The mains inlet of a wheeled cabinet sits in a bezel outside a thin plastic skin that mustn't carry the plug's push. Your part holds the bezel to the frame.

Datum is the inlet's axis, in the plane where the bezel's four legs end. The legs are 8 across with 2.7 pilot holes, at ±16 fore and aft and ±27 up and down. The nearest post is an upright 40 mm slotted profile. Its rear face lies 44 behind the axis, and that face's slot is centred 60 inboard of the datum plane and takes M5 nuts. The inlet's tags end 11 outboard of the plane, and their leads run straight inboard.

Plugging in pushes with 60 N along the axis. There is a floor 37 below the axis and a ceiling 42 above. It's indoors and dry, and we need 200 a year.

The legs and the post's face are square to each other, so one bent sheet joins them. I laser-cut it from 3.04 mm galvanised steel, which needs no paint, and bend it once with a 3 mm inside radius.

The face is 66 high, with four 4 mm holes for tapping screws into the legs. A 48 mm hole lets the leads through and still leaves 5.4 mm of metal to each screw hole. The arm is 50 high and runs 78 inboard along the post. Two 6.6 mm holes, 30 apart in height, take the M5 screws; their play takes up errors between bezel and post.

The push acts about 45 mm from the arm: 60 × 45 = 2,700 N mm on a section of 50 × 3.04²/6 = 77 mm³, or 35 MPa. The bottom edge stays 4 mm above the floor.

The part in OpenSCAD (millimetres):

```openscad
// Inlet bracket. The origin is the inlet's axis in the plane where the legs end; x points forward, y up and z inboard.

$fn = 96;
eps = 0.01;

INLET_Y = -134;
INLET_Z = 137;
BEZEL = [56, 66];
INLET_HOLE = 48;
BEZEL_LEGS = [32, 54];
// its arm is screwed to the nearest post
BRACKET_X = 160;
BRACKET_T = 3.04;
BRACKET_BEND = 3;
BRACKET_LOW = 120;
BRACKET_SCREW_Z = [130, 160];
POST = 40;
POST_X = 100;
POST_FRONT = -110;
CLEARANCE = 6.6;  // M6

BRACKET_ARM = INLET_Y - POST_FRONT - POST / 2;  // where the arm lies on the post, in the bracket's frame
BRACKET_REACH = BRACKET_X - POST_X + POST / 2 - 2;

function xy(c) = [c[0], c[1]];
function unit(v) = v / norm(v);

// The arc that rounds a square corner p between its neighbours.
function corner_arc(before, p, after, r) =
    let (a = unit(before - p), b = unit(after - p), steps = $fn / 4)
    [for (i = [0:steps])
        let (angle = 90 * i / steps)
        p + r * (a * (1 - sin(angle)) + b * (1 - cos(angle)))];

// A face through square corners [x, y] or [x, y, radius].
module rounded_outline(corners) {
    n = len(corners);
    polygon([for (i = [0:n - 1])
        let (c = corners[i])
        each len(c) > 2
            ? corner_arc(xy(corners[(i + n - 1) % n]), xy(c), xy(corners[(i + 1) % n]), c[2])
            : [c]]);
}

// The bracket behind the bezel, as far as its bend.
module bracket_face() {
    half = BEZEL[1] / 2;
    bend = BRACKET_ARM + BRACKET_BEND;
    low = BRACKET_LOW - INLET_Z;
    difference() {
        rounded_outline([[half, half, 5], [bend, half], [bend, low], [-half, low, 2], [-half, -half, 5], [half, -half, 5]]);
        circle(d = INLET_HOLE);
        for (x = [-1, 1], y = [-1, 1])
            translate([x * BEZEL_LEGS[0] / 2, y * BEZEL_LEGS[1] / 2])
                circle(r = 2);
    }
}

// The arm's section, with its bend.
module arm() {
    t = BRACKET_T;
    x = BRACKET_ARM;
    bend = BRACKET_ARM + BRACKET_BEND + 1;
    rounded_outline([[bend, 0], [bend, t], [x, t, BRACKET_BEND], [x, BRACKET_REACH], [x - t, BRACKET_REACH], [x - t, 0, BRACKET_BEND + t]]);
}

module bracket_screws() {
    for (z = BRACKET_SCREW_Z)
        translate([BRACKET_ARM - BRACKET_T - eps, z - INLET_Z, BRACKET_X - POST_X])
            rotate([0, 90, 0])
                cylinder(d = CLEARANCE, h = BRACKET_T + 2 * eps);
}

module bracket() {
    difference() {
        union() {
            linear_extrude(BRACKET_T)
                bracket_face();
            translate([0, BEZEL[1] / 2, 0])
                rotate([90, 0, 0])
                    linear_extrude(BEZEL[1] / 2 + INLET_Z - BRACKET_LOW)
                        arm();
        }
        bracket_screws();
    }
}

bracket();
```
